The bowl of a wafer spin dryer is open at the top and shut by a hinged lid with a foam gasket. This part frames the mouth and seats the gasket. Datum: the middle of the wafers; x along the rotor's axis, y across.

- It lies on the bowl's upper edge, a box of 316L 360 long (x) and 386 wide (y) outside. Inside, the end walls stand at x = -168 and 174, the sides at y = ±190.
- The shut lid lies 9.7 above that edge, and the gasket is then pressed to 5.7.
- The gasket is 7 wide, 326 (x) by 340 (y) inside, with inner corners of radius 20. It is glued down and needs a flat seat under its full width.
- The rotor, 246 long and 250 in diameter, goes in from above, 4 off centre along x. In use, jaws that open to 278 across y reach in.
- The deck's opening round the bowl is 370 x 396.
- Allow 500 N of lid force on the gasket.
- Pure water, nitrogen at 60 °C.
- 12 a year.

What is asked for is a flat seat round a mouth that still lets rotor and jaws through. A single plate of 316L does it, laser-cut, welded to the bowl and electropolished with it.

The lid's height fixes the thickness: 9.7 less 5.7 of pressed gasket leaves 4.

The opening is 316 x 330. Across y, the open jaws keep 26 on each side. Along x, the rotor has 31 on its tighter side when it is lowered in.

The frame that remains is 22 wide at the ends and 28 at the sides. The gasket starts 5 back from the opening, and the corner radius of 15 keeps that distance even round its corners of 20.

At the sides the plate overhangs the bowl's wall by 25. The lid's 500 N spreads over some 1,320 of gasket, 0.38 N/mm at 16.5 from the wall, so the plate sees 0.38 x 16.5/(4²/6) = 2.35 MPa and stays flat.

Outside it follows the bowl at 360 x 386, 5 clear of the deck all round.

The part in FreeCAD (millimetres):

```python
"""Dryer rim. z = 0 is its underside, on the bowl's upper edge, 160.3 above the middle of the wafers."""

import FreeCAD as App
import Part
from FreeCAD import Vector


def span(middle, size):
    return middle - size / 2, middle + size / 2


BOWL_R = 190
BOWL_T = 3
RIM_T = 4
RIM_OPENING = (316, 330)
DRYER_X = span(0, 360)


def block(x, y, z):
    return Part.makeBox(x[1] - x[0], y[1] - y[0], z[1] - z[0], Vector(x[0], y[0], z[0]))


def rounded(x, y, z, radius):
    """A block with its upright edges rounded."""
    box = block(x, y, z)
    upright = [e for e in box.Edges if e.BoundBox.ZLength > (z[1] - z[0]) / 2]
    return box.makeFillet(radius, upright)


rim = block(DRYER_X, span(0, 2 * (BOWL_R + BOWL_T)), (0, RIM_T))
rim = rim.cut(rounded(span(0, RIM_OPENING[0]), span(0, RIM_OPENING[1]), (0, RIM_T), 15))

result = rim
Part.show(result)
```
